Between the two side plates of a robot's torso a shelf is needed. It carries a network switch and anchors the linear actuator that pushes a landing platform rearward.

Datum: centre line, y rearward from the front pair of side screws, z from the shelf's top.

- Side plates: inner faces at x ±75, with M4 screws at y 0 and 110 that reach 7 mm in.
- Front posts end at y −36.
- Switch: 100 × 62 mm, centred at y 30, held from below by M4 screws at (−40, 10) and (40, 50).
- Actuator bracket: two M4 × 16 screws from above through its 8 mm foot, at x −64 and −26, y 145. The push line is 23 mm above the shelf.
- Push: 120 N, or 300 N if the current limit fails.
- Seven leads up to 5 mm thick rise between x ±42, y 83 to 112.

Two shelves a year.

The side screws enter the shelf's edges, so thickness follows from them. An M4 thread in an 8 mm plate has 2 mm of metal above and below. The same 8 mm gives the actuator's screws full thread depth.

The plate is laser-cut from 6061-T6, 150 × 205 mm, then tapped in a jig and powder-coated. It reaches 65 mm behind the rear side screws to carry the bracket. The actuator sits off centre, so the nearer side takes (75 + 45) / 150 = 80 % of its push: 240 N on two M4 screws even if the limit fails.

A 110 × 60 mm window passes the leads with room for their plugs. Two smaller windows, one under the switch and one beside the bracket, take out weight. All window corners are rounded by 8 mm.

The part in CadQuery (millimetres):

```python
"""Lower shelf, in the robot's coordinates: the brief's datum lies at x 0, y -270, z 440."""

import cadquery as cq

CLEAR = {2: 2.4, 2.5: 2.9, 3: 3.4, 4: 4.5, 5: 5.5, 6: 6.6, 8: 9, 10: 11}  # clearance holes
PITCH = {2: 0.4, 2.5: 0.45, 3: 0.5, 4: 0.7, 5: 0.8, 6: 1, 8: 1.25, 10: 1.5, 12: 1.75}
TORSO_HALF = 80
SIDE_T = 5
TORSO_INNER = TORSO_HALF - SIDE_T
SHELF_T, SHELVES = 8, {"Lower shelf": (440, (-300, -95), (-270, -160)), "Upper shelf": (632, (-292, -150), (-268, -163))}  # top, from and to, screws
NETWORK_Y = -240
RAM_X = -45
RAM_Y = (-125, 130)
SIDES = (-1, 1)


def both(v):
    return (-v, v)


def tapped(d, depth):
    """A blind thread from x 0 inwards; the tap drill runs on by two pitches and ends in its point."""
    core, end = d - PITCH[d], depth + 2 * PITCH[d]
    return (
        cq.Workplane("XY")
        .polyline([(0.5, 0), (0.5, d / 2), (-depth, d / 2), (-depth, core / 2), (-end, core / 2), (-end - 0.3 * core, 0)])
        .close()
        .revolve(360, (0, 0), (1, 0))
    )


def window(x0, x1, y0, y1, r=3):
    """A block of the shelf's thickness with rounded corners, its top at the shelf's top."""
    return (
        cq.Workplane("XY", origin=(x0, y0, top - SHELF_T))
        .box(x1 - x0, y1 - y0, SHELF_T, centered=False)
        .edges("|Z")
        .fillet(r)
    )


def unit_screws(pitch, middle=(0, 0)):
    """Two screws, across a unit's diagonal."""
    return [(middle[0] + s * pitch[0] / 2, middle[1] + s * pitch[1] / 2) for s in SIDES]


CLEVIS_SCREWS = both(19)
NETWORK_PITCH = (80, 40)
name = "Lower shelf"
top, (front, rear), screws = SHELVES[name]

cuts = [window(-55, 55, -205, -145, 8), window(-10, 55, -133, -107, 8), window(-28, 28, -285, -222, 8)]
holes = [(CLEAR[4], unit_screws(NETWORK_PITCH, (0, NETWORK_Y))), (4, [(RAM_X + x, RAM_Y[0]) for x in CLEVIS_SCREWS])]

part = window(-TORSO_INNER, TORSO_INNER, front, rear, 2)
for cut in cuts:
    part = part.cut(cut)
for d, centres in holes:
    part = part.cut(cq.Workplane("XY", origin=(0, 0, top - SHELF_T)).pushPoints(centres).circle(d / 2).extrude(SHELF_T))
for y in screws:
    thread = tapped(4, 9).translate((TORSO_INNER, y, top - SHELF_T / 2))
    part = part.cut(thread).cut(thread.mirror("YZ"))

result = part
```
